The nose of a small diesel crane has a recess that needs a removable front panel, which lets cooling air in and is the machine's face to the customer. The recess is 606 mm wide at its foot, 546 mm at its top and 381 mm high, with 3 mm bend radii round its floor. Take as datum a point on the middle line, 194 mm above the foot. A finger guard, a field of upright slots 128 mm square, is built into the floor with its middle 70 mm to the left of the datum, seen from the front; it must stay uncovered. On the other side is a bare opening, from 2 to 172 mm out and 70 mm up and down, with moving parts 50 mm behind it. Pilot holes for 4.8 mm tapping screws are at (±160, 167), (±268, -10), (±240, -174) and (0, -174). It meets rain, mud and washing. Yearly need: 60.

A visible panel that gets stone chips and pressure washing is better without paint, so it is polished 304 stainless. The sheet is 1.5 mm thick, held by seven screws, and needs only a laser.

The outline follows the recess: 594 mm wide at the foot, 536 mm at the top and 368 mm high. That keeps it off the bend radii, so it lies flat on the floor.

A hole 130 mm square leaves the built-in finger guard free, with 1 mm to spare all round for the play of the screws. A 128 mm round hole would cover the guard's four corners, 21% of its field. The square ends 7 mm short of the bare opening. Over the bare opening the panel has to be the guard itself. It has 88 holes of 9 mm, in two fields of four columns and eleven rows. ISO 13857 asks for 20 mm behind a round hole of that size, and there are 50. Every second row is shifted by half a pitch, and the columns are bowed for looks. The screw holes are 5.3 mm, which gives the 4.8 mm screws a little play.

The model, in CadQuery:

```python
"""Grille."""

import cadquery as cq

PILOT_CLEAR = 5.3
GRILLE_SCREWS = [(s * u, v) for s in (-1, 1) for u, v in ((160, 167), (268, -10), (240, -174))] + [(0, -174)]
GRILLE_EYE = (-70, 0)
EYE_W, EYE_R = 130, 2  # the square hole over the finger guard, 1 mm clear of it all round, and its corner radius

eye = (
    cq.Workplane("XY")
    .center(*GRILLE_EYE)
    .rect(EYE_W, EYE_W)
    .extrude(1.5)
    .edges("|Z")
    .fillet(EYE_R)
)

result = (
    cq.Workplane("XY")
    .polyline([(297, -187), (268, 181), (-268, 181), (-297, -187)])
    .close()
    .extrude(1.5)
    .edges("|Z")
    .fillet(6)
    .cut(eye)
    .faces(">Z")
    .workplane(origin=(0, 0, 0))
    .pushPoints([(u + 14 * k + 7 * (row % 2) - row * row * 0.9, 12 * row) for u in (32, 112) for k in range(4) for row in range(-5, 6)])
    .hole(9)
    .faces(">Z")
    .workplane(origin=(0, 0, 0))
    .pushPoints(GRILLE_SCREWS)
    .hole(PILOT_CLEAR)
)
```
